Four of these carry a machine tool's sheet cabinet and hold it to the workshop floor. The datum is the axis of the floor anchor.
- The anchor is M16 with a washer 30 mm across.
- The cabinet's side wall, 4 mm thick, stands on the part. Its outer face is 20 mm inward from the anchor.
- The end wall, also 4 mm, stands on it with its outer face 44 mm along the side wall. It also runs down to the floor beside the part, from 44 mm inward of the anchor.
- A gusset 10 mm thick stands across it, 34 to 44 mm the other way.
- All three end 20 mm above the floor where they stand on the part.
- Worst load: 500 kg of machine and 100 kg of work rocking on two diagonal feet, 2.9 kN each.
- Chips and cutting oil lie around it.
- 1,200 a year are needed.

Most of this part follows from what stands on it: a flat block 88 mm long, to carry both the end wall and the gusset, and 20 mm thick. It is laser-cut from S235 plate, which welds readily to the cabinet's sheets, and is painted with them.

The anchor sits outside the side wall, where a spanner reaches it from above. Its 18 mm hole leaves an M16 anchor 2 mm of play for holes drilled in concrete. Beyond the hole's axis the plate goes on for 18 mm, so the 30 mm washer lies fully on it; toward the wall the washer has 5 mm to spare.

The plate therefore stands out 38 mm from the wall. If the floor touches only its outer edge, 2.9 kN x 38 mm = 110 N m bends a section of 88 x 20 mm: 110,000 / 5,870 mm³ = 19 MPa, even without the gusset's help.

The part in build123d (millimetres):

```python
"""Foot."""

from build123d import *

FOOT_LENGTH, FOOT_THICK, FOOT_INNER, FOOT_OUTER = 88, 20, 190, 252
ANCHOR_Y, ANCHOR_HOLE = 234, 18
ADD = Mode.ADD
CUT = Mode.SUBTRACT


def block(x, y, z, mode=ADD):
    """A box between limits; one number is a half width."""
    spans = [(-s, s) if isinstance(s, (int, float)) else s for s in (x, y, z)]
    with Locations(tuple(sum(s) / 2 for s in spans)):
        Box(*(abs(b - a) for a, b in spans), mode=mode)


def disc(diameter, start, end, places=((0, 0),), mode=ADD):
    with Locations(*places), Locations((0, 0, (start + end) / 2)):
        Cylinder(diameter / 2, abs(end - start), mode=mode)


def bore(diameter, start, end, places=((0, 0),)):
    disc(diameter, start, end, places, CUT)


with BuildPart() as foot:
    block(FOOT_LENGTH / 2, (FOOT_INNER - ANCHOR_Y, FOOT_OUTER - ANCHOR_Y), (0, FOOT_THICK))
    bore(ANCHOR_HOLE, 0, FOOT_THICK)

result = foot.part
```
